This part carries the left hinge of a centrifuge's lid and stops the lid when open. Datum: the hinge axis at the knuckle's middle; x right, y forward, z up.

- Housing ledge at z −18, free from x −30 to 29 and from the machine's rear face, y −9, forward to y 18.5. Two 3.5 mm tapping screws come up through it at x ±9, y 12.5.
- This part fills a gap in the housing's rear rim, flush with the outside. The outside leans in 2° as it rises and rounds into the side from x −20, to about y −6 at x −30. The rim's top is at z −9 and drops round the corner, to z −12.5 at x −30. The lid's edge runs 1.6 mm above it; along the straight rear it lies 11.2 mm from the axis, and it swings down and forwards as the lid opens.
- Steel pin, 5 x 50 mm, fixed in the lid. The lid's pocket is 30.4 mm wide.
- A coil spring round the pin, up to 9.2 mm across and 18 mm long. One leg hangs 15 mm down at x 8. The other leaves forwards over the pin at x −8.5, and swings up and back with the lid.
- The lid stops at 105°, resting on this part from 7 mm behind the axis. A push on the open lid gives 6.9 N m here.
- 3,000 a year.

The short lever makes the forces large: 6.9 N m at about 7.4 mm presses the stop with 930 N and pulls the pin up as hard. Glass-filled nylon takes that in a moulding.

The knuckle is 29.6 mm wide, 0.4 mm clear of the pocket on each side. Its two cheeks are 3.5 mm thick. The pin bears on them with 930 / (2 × 5 × 3.5) = 27 MPa. Behind the barrel a shoulder slopes down at 15°, so the front edge of the lid's pocket lies flat on it at 105°.

Between the cheeks the knuckle is hollow, 9.6 mm across and open below. The spring goes in from there, and the thick section is cored out. A 2.6 mm slit over the top lets the moving leg swing.

The foot has a 3 mm floor with two ribbed bosses for the screws, with pilots 11 mm deep. The core pulls down and a side pin forms the 5.2 mm pin hole.

The model, in OpenSCAD:

```openscad
// Left hinge block, drawn in its place in the machine: x 0, y 0 is the rotor's axis and z 0 the bench.
// The brief's datum, the hinge axis at the knuckle's middle, lies at (-89, -120.5, 204).

$fn = 96;
eps = 0.01;

WIDTH = 270;
REAR = -135;
CORNER = 26;
WALL = 3;
DRAFT = 2;
FRONT = 225;
BOTTOM = 22;
LEDGE = 186;
DECK = 189;
RIM = 195;
SEAM_BEND = [[108, RIM], [118, RIM], [119, DECK + 0.5], [124.5, DECK]];  // the seam drops round the rear corners
BOSS_D = 7;
PILOT = 2.9;
HINGE_X = 89;
HINGE_Y = -120.5;
HINGE_Z = 204;
LID_OPEN = 105;
BLOCK_X0 = 60;
BLOCK_X1 = 119;
KNUCKLE_W = 29.6;
KNUCKLE_R = 6.5;
KNUCKLE_WALL = 1.7;
SLIT_X = -8.5;
SLIT_W = 2.6;
SLIT_Z = 205.5;
KNUCKLE_STEP = 0.8;
BLOCK_FRONT = -102;
SWEEP_R = 11.8;
PIN_D = 5;
PIN_L = 50;
KNUCKLE_CHEEK = 3.5;
BLOCK_SCREWS = [[-9, -108], [9, -108]];  // x from the knuckle's middle, y from the rotor's axis

function lean_in(z) = (z - BOTTOM) * tan(DRAFT);

function bezier(p, t) =
    pow(1 - t, 3) * p[0] + 3 * t * pow(1 - t, 2) * p[1] + 3 * t * t * (1 - t) * p[2] + pow(t, 3) * p[3];

// A block that rises from z0 to z1 and narrows by its taper.
module pad(x0, x1, y0, y1, z0, z1, taper = 0) {
    w = x1 - x0;
    l = y1 - y0;
    d = 2 * (z1 - z0) * tan(taper);
    translate([(x0 + x1) / 2, (y0 + y1) / 2, z0])
        linear_extrude(z1 - z0, scale = [(w - d) / w, (l - d) / l])
            square([w, l], center = true);
}

// A round post or core pin, d across at z0.
module boss(d, z0, z1, taper = 0.5) {
    translate([0, 0, z0])
        cylinder(h = z1 - z0, r1 = d / 2, r2 = d / 2 - (z1 - z0) * tan(taper));
}

// The drafted plan that housing and deck share.
module case(z0, z1, inset = 0, taper = DRAFT) {
    r = CORNER - inset - lean_in(z0);
    hull()
        for (x = [CORNER - WIDTH / 2, WIDTH / 2 - CORNER], y = [REAR + CORNER, FRONT - CORNER])
            translate([x, y, z0])
                cylinder(h = z1 - z0, r1 = r, r2 = r - (z1 - z0) * tan(taper), $fn = 192);
}

module under_seam() {
    rotate([90, 0, 0])
        linear_extrude(-REAR)
            mirror([1, 0])
                polygon(concat(
                    [[0, 0], [0, RIM]],
                    [for (i = [0:32]) bezier(SEAM_BEND, i / 32)],
                    [[SEAM_BEND[3][0], 0]]
                ));
}

// The housing's outside.
module housing() {
    difference() {
        intersection() {
            case(BOTTOM, RIM + 1);
            under_seam();
        }
        translate([0, HINGE_Y, HINGE_Z])
            rotate([0, 90, 0])
                cylinder(h = WIDTH, r = SWEEP_R, center = true, $fn = 192);  // the lid's rear edge swings through here
    }
}

module block_seat() {
    pad(-BLOCK_X1, -BLOCK_X0, REAR, BLOCK_FRONT, LEDGE, RIM + 1, 0.5);
}

// The spring's room, open below, about the hinge's middle.
module knuckle_room() {
    r = KNUCKLE_R - KNUCKLE_WALL;
    half = KNUCKLE_W / 2 - KNUCKLE_CHEEK;
    low = LEDGE - HINGE_Z - 1;
    top = r + 0.2 + low * tan(0.5);
    intersection() {
        rotate([90, 0, 90])
            linear_extrude(2 * half + 2, center = true) {
                circle(r);
                polygon([[-r - 0.2, low], [r + 0.2, low], [top, 0], [-top, 0]]);
            }
        pad(-half, half, -10, 10, low, 10, 0.5);
    }
}

module slit() {
    pad(SLIT_X - SLIT_W / 2, SLIT_X + SLIT_W / 2, -10, 10, SLIT_Z - HINGE_Z, 10, -1);
}

back = REAR + lean_in(RIM) - HINGE_Y + 0.1;
foot = LEDGE - HINGE_Z;
half = KNUCKLE_W / 2;

// The shoulder behind the barrel stops the open lid.
module knuckle_section() {
    round_r = 0.6;
    stop = LID_OPEN - 90;
    corner = [back + 0.3, (back + 0.3) * tan(stop)];
    down = atan2(foot - corner[1], back - corner[0]);
    mid = (stop + down) / 2;

    circle(KNUCKLE_R);
    polygon([[-KNUCKLE_R - 0.5, foot], [0, foot], [0, KNUCKLE_STEP], [-KNUCKLE_R - 0.25, KNUCKLE_STEP]]);
    hull() {
        polygon([[back, foot], [KNUCKLE_R + 0.3, foot], [KNUCKLE_R, 0], [0, 0]]);
        translate(corner + round_r / sin((stop - down) / 2) * [cos(mid), sin(mid)])
            circle(round_r);
    }
}

module knuckle() {
    intersection() {
        rotate([90, 0, 90])
            linear_extrude(2 * half + 2, center = true)
                knuckle_section();
        pad(-half, half, -20, 20, foot, 10, 0.5);
    }
}

module block() {
    difference() {
        union() {
            difference() {
                intersection() {
                    housing();
                    block_seat();
                }
                case(DECK, RIM + 2, WALL, taper = -1);
            }
            for (p = BLOCK_SCREWS)
                translate([p[0] - HINGE_X, p[1], 0]) {
                    boss(BOSS_D + 0.5 + 0.5 * 0, LEDGE + 1, LEDGE + 13);
                    pad(-1, 1, -7, 0, LEDGE + 1, LEDGE + 12, 0.5);
                }
            translate([-HINGE_X, HINGE_Y, HINGE_Z])
                knuckle();
        }
        for (p = BLOCK_SCREWS)
            translate([p[0] - HINGE_X, p[1], 0])
                boss(PILOT + 0.2, LEDGE - eps, LEDGE + 11);
        translate([-HINGE_X, HINGE_Y, HINGE_Z]) {
            knuckle_room();
            slit();
            rotate([0, 90, 0])
                cylinder(h = PIN_L, r = PIN_D / 2 + 0.1, center = true);
        }
    }
}

block();
```
